- Joins a centring rail's upright to its linear-guide carriage, and takes the push that moves it. The same foot serves both sides.
- Datum: centre of the carriage's mounting face, which is vertical.
- Carriage: four M5 threads, 36 mm apart along the travel and 32 mm in height.
- Upright: 25 mm square tube on the far face, centred on the carriage, starting 22 mm below its centre.
- Two pivots, both 34 mm outward: an air cylinder 56 mm down, on the carriage side with its centre line 15 mm from the carriage face, and a link 90 mm down, on the far side. Each uses a shoulder screw with an M8 thread.
- The link's near face runs 8.2 mm from the carriage face.
- Load: 250 N along the travel at either pivot, resisted by a box 147 mm above the centre. The box may touch the rail as far as 260 mm out from the carriage face.
- 400 a year.

The carriage, the upright and both pivots all meet the faces of one vertical plate, so a flat one is enough. I use 8 mm S235, laser cut. That thickness leaves the link 0.2 mm to slide past and gives the M8 threads a full 8 mm of metal. It is zinc plated after the upright is welded on. The weld runs across the upright's bottom end and along the plate's top edge, and on the upright's sides only between the screws, whose 10 mm washers pass 0.5 mm from the tube.

The outline is a band drawn round the places that work: 7 mm corners around the carriage screws and 12 mm around the two pivots. It slopes from one group to the other, so the lower pivot hangs from a wide root.

The worst case is the link pushing 90 mm below the carriage while the box resists 147 mm above. That is 250 × 237 = 59 N·m, carried by four screws 24 mm from the centre, or about 600 N on each M5. If the box touches only the far end of the rail, 260 mm out, it also twists the foot about the vertical. The cylinder twists it hardest, as it pushes 15 mm behind the carriage face: 250 × 275 = 69 N·m. Two of the screws, 36 mm from the other two, then pull with about 950 N each, which is little for an M5. Taken by a 50 mm height of the plate alone, this twist bends the steel at 129 MPa, 55% of the yield of S235. The screws' 5.5 mm holes let the foot be squared up before tightening.

The part in CadQuery (millimetres):

```python
"""Rail foot. x runs outward along the travel and y is the height above the floor.

The carriage's centre is at x = 0, y = 606; z = 0 is the middle of the plate's thickness.
"""

from math import acos, atan2, cos, degrees, dist, radians, sin
import cadquery as cq

SIDES = (-1, 1)  # signs for the two sides of a centre line
CLEAR = {4: 4.5, 5: 5.5, 6: 6.6, 8: 9}
PLATE = 8


def polar(r, angle, centre=(0, 0)):
    return centre[0] + r * cos(radians(angle)), centre[1] + r * sin(radians(angle))


def heading(a, b):
    return degrees(atan2(b[1] - a[1], b[0] - a[0]))


GUIDE_Z = 606
BLOCK_BOLTS = [(18 * a, 16 * b) for a in SIDES for b in SIDES]  # profile guide, size 20
ROCKER_Z = 516
PIN_OUT = 34
RAIL_PUSH_Z = 550


def wrap(*circles):
    """The outline of a band round circles (x, y, r), listed anticlockwise."""
    pairs = list(zip(circles, circles[1:] + circles[:1]))
    angles = [heading(a, b) - degrees(acos((a[2] - b[2]) / dist(a[:2], b[:2]))) for a, b in pairs]
    outline = cq.Workplane("XY").moveTo(*polar(circles[0][2], angles[0], circles[0]))
    for (a, b), angle, following in zip(pairs, angles, angles[1:] + angles[:1]):
        sweep = (following - angle) % 360
        outline = outline.lineTo(*polar(b[2], angle, b)).threePointArc(
            polar(b[2], angle + sweep / 2, b), polar(b[2], angle + sweep, b)
        )
    return outline.close()


result = (
    wrap((-20, GUIDE_Z + 18, 7), (-20, GUIDE_Z - 30, 7), (PIN_OUT, ROCKER_Z, 12), (PIN_OUT, RAIL_PUSH_Z + 10, 12), (20, GUIDE_Z + 18, 7))
    .pushPoints([(y, GUIDE_Z + z) for y, z in BLOCK_BOLTS])
    .circle(CLEAR[5] / 2)
    .pushPoints([(PIN_OUT, ROCKER_Z), (PIN_OUT, RAIL_PUSH_Z)])
    .circle(8 / 2)
    .extrude(PLATE / 2, both=True)
)
```
